An outdoor robot carries its radio in a slim sheet-metal column, open at the back and closed there by a hatch. Design the base that fixes the column to the roof; 200 a year.

Measure from the column's centre and from the roof's surface. The column is 168 wide and 48 deep outside, of 2 mm aluminium with inner bend radii of 2. At the back, lips come in 22 from each side and leave 124 open. The hatch's foam seal needs a flat land across that opening, flush with the lips and at least 10 high.

Below are 2 mm of roof skin and a 10 mm beam with M6 threads at ±45 across and ±9 fore and aft. Two leads, 3.5 and 4.5 thick, come up through the middle.

Somebody will grab the column's top, 440 up, and pull with 100 N.

The pull gives 100 × 0.44 = 44 N m on screws only 18 apart fore and aft. Tipping about the column's front edge, 33 from the two far screws, loads each of them with at most 44 / (2 × 0.033) = 670 N, which is light for M6. A solid plate welded into the column is enough, without gussets.

It is 12 mm 5052, the column's alloy, so the two weld well. The thickness also forms the land for the hatch seal. For that, the plate steps back between the lips to the column's rear face, with 0.3 clear at each side. The weld fills these two gaps and is ground flush, or water would creep up them behind the seal.

The rest fills the column's inside, 164 × 44, with 3 mm corners that clear its bends. The outline is laser-cut. The four 7 mm screw holes are drilled in a jig to match the beam, and a 20 mm hole in the middle passes the leads.

The model, in CadQuery:

```python
"""Column foot. The column's centre is at x = 0, y = 454 and the roof's surface at z = 410; y points to the rear."""

import cadquery as cq

SEAM = 0.3  # root gap for the weld between the land and each lip of the column
SKIN = 2
DECK_Z = 410
SPINE_X = 84
COLUMN_Y = 430
COLUMN_DEPTH = 48
COLUMN_LIP = 22
COLUMN_FOOT = 12
CABLE_HOLE = 30

COLUMN_MIDDLE = COLUMN_Y + COLUMN_DEPTH / 2
MIDDLE = (0, COLUMN_MIDDLE, DECK_Z)

# a land for the hatch seal
land = cq.Workplane("XY", origin=MIDDLE).box(
    2 * (SPINE_X - COLUMN_LIP - SEAM), COLUMN_DEPTH / 2, COLUMN_FOOT, centered=(True, False, False)
)

foot = (
    cq.Workplane("XY", origin=MIDDLE)
    .box(2 * (SPINE_X - SKIN), COLUMN_DEPTH - 2 * SKIN, COLUMN_FOOT, centered=(True, True, False))
    .edges("|Z")
    .fillet(3)
    .union(land)
    .faces(">Z")
    .workplane(origin=MIDDLE)
    .rarray(90, 18, 2, 2)
    .hole(7)
    .faces(">Z")
    .workplane(origin=MIDDLE)
    .hole(CABLE_HOLE - 10)
)

result = foot
```
